- Covers the slit fingers of an arcing contact, so that gas can reach its bore only past the end, where the arc burns.
- Datum: a shoulder on that contact, 30 mm across flats. Outward from it come a 3 mm relief and then an M27 x 1.5 thread, which ends at 9 mm; the slits start at 10 mm.
- The fingers and the springs round them measure 24.6 mm across and end at 46 mm. They must stay free to move.
- A fixed 14 mm pin passes through on the axis. While it does, it should nearly plug the opening.
- Outside is a second nozzle, 40 mm in bore, whose end wall lies at 54 mm. Gas has to flow between the two and into its 15 mm throat.
- Electric arc in SF6, repeatedly.
- One per breaker pole; 3,000 a year.

An arc burns right at the mouth, so I choose PTFE: it gives off gas under the arc and leaves no conducting char. It is turned from sintered rod.

The piece is a cap, 50 mm long. It screws onto the M27 thread and so closes the contact below the slits. The bore of 25.5 mm leaves 0.45 mm all round the finger springs, and its end wall stands 1 mm beyond the fingertips.

That wall is 3 mm thick with a 15 mm throat, so the pin passes with 0.5 mm a side and plugs most of it. Outside, the cap is 33 mm at the thread and 31 mm beyond. That leaves a 4.5 mm channel to the outer nozzle and a 4 mm gap at the end. The gap's area, π × 15 × 4 = 188 mm², is a little more than the 177 mm² throat it feeds. Rounded edges guide the flow.

CAD program (CadQuery, mm):

```python
"""Inner nozzle."""

import cadquery as cq

FINE = 1.5
RELIEF = 3
CAP_THREAD = 27
CAP_GRIP = 9
ARC_D = 14
THROAT_D, CAP_L = ARC_D + 1, 50  # the cap covers the contact's slits, so that the pin nearly plugs the only way into its bore

# Half section of a turned piece
result = (
    cq.Workplane("XZ")
    .moveTo(33 / 2, 0)
    .lineTo(33 / 2, 13)
    .lineTo(31 / 2, 15)
    .lineTo(31 / 2, CAP_L - 5)
    .tangentArcPoint((-5, 5))
    .lineTo(THROAT_D / 2 + 1.5, CAP_L)
    .tangentArcPoint((-1.5, -1.5))
    .lineTo(THROAT_D / 2, CAP_L - 3)
    .lineTo((CAP_THREAD - FINE) / 2 - 2, CAP_L - 3)
    .tangentArcPoint((2, -2))
    .lineTo((CAP_THREAD - FINE) / 2, CAP_GRIP + RELIEF)
    .lineTo((CAP_THREAD + 0.4) / 2, CAP_GRIP + RELIEF)
    .lineTo((CAP_THREAD + 0.4) / 2, CAP_GRIP)
    .lineTo(CAP_THREAD / 2, CAP_GRIP)
    .lineTo(CAP_THREAD / 2, 0)
    .close()
    .revolve(360, (0, 0, 0), (0, 1, 0))
)
```
